- The centre leg of a three-limb transformer core. It carries one phase's flux through its coils.
- Voltage is 2.62 V a turn at 50 Hz. Flux density should stay at or below 1.5 T.
- Datum: the limb's centre. The yokes' centre lines lie 182 above and below. Their packets and joints will follow this part.
- The coils come on a round paper sleeve of 114 bore, lowered over the limb from above and wedged afterwards. Allow at least 2 mm all round.
- Coils and clamps leave no room for fasteners through the iron.
- Runs in oil, energised all year, so idle loss matters.
- Yearly need: 500.

The voltage fixes the iron: 2.62/(4.44 × 50 × 1.5) = 79 cm². The sleeve, less its clearance, leaves a circle of 110.

A plain square in that circle has 60 cm² and would run at about 2 T, which saturates. Four steps fill it better: strips 100, 85, 65 and 40 wide, out to depths of 45, 69, 88 and 102. That is 83 cm² of stack, about 80 of it steel, and 1.48 T. The corners stay 2.2 mm off the sleeve, and the steps leave places for wedges.

The sheets are 0.23 mm grain-oriented steel, cut along the grain. Both ends come to a 90° point on the yoke's centre line, so the flux parts left and right through 45° joints.

The joints are step-lapped: two sheets a step, in five steps 2 mm apart. So the points shift by up to 4 mm either way and interleave with the yokes, and no bolts are needed. The model draws only the two outermost steps, as books several millimetres thick; the core must not be stacked in such books, as its joints would lose more.

The model, in CadQuery:

```python
"""Middle limb. The origin is its centre; its height runs along Y, and its sheets are stacked along Z."""

import cadquery as cq

WINDOW_H = 264
PACKETS = ((100, 45), (85, 69), (65, 88), (40, 102))  # strip width and stack over it: four steps, 80 cm2 of iron
BOOKS, MITRE_LAP = (4, 2, 2, 1), 4  # books in each half packet, for drawing only: they stand for the two outermost steps of the step-lapped joints
YOKE_H = PACKETS[0][0]


def stepped_bar(strip):
    """Packets of laminations about z = 0; strip(half_width, lap) gives the outline of a sheet. The lap changes sides from book to book, so that limbs and yokes interleave."""
    z, lap = 0, MITRE_LAP
    bar = cq.Workplane("XY")
    for (width, stack), books in zip(PACKETS, BOOKS):
        book_t = (stack / 2 - z) / books
        for _ in range(books):
            book = cq.Workplane("XY", origin=(0, 0, z)).polyline(strip(width / 2, lap)).close().extrude(book_t)
            bar = bar.union(book)
            z, lap = z + book_t, -lap
    return bar.mirror("XY", union=True)


h = (WINDOW_H + YOKE_H) / 2

result = stepped_bar(lambda w, lap: [(0, lap - h), (w, w - h + lap), (w, h - w - lap), (0, h - lap), (-w, h - w - lap), (-w, w - h + lap)])
```
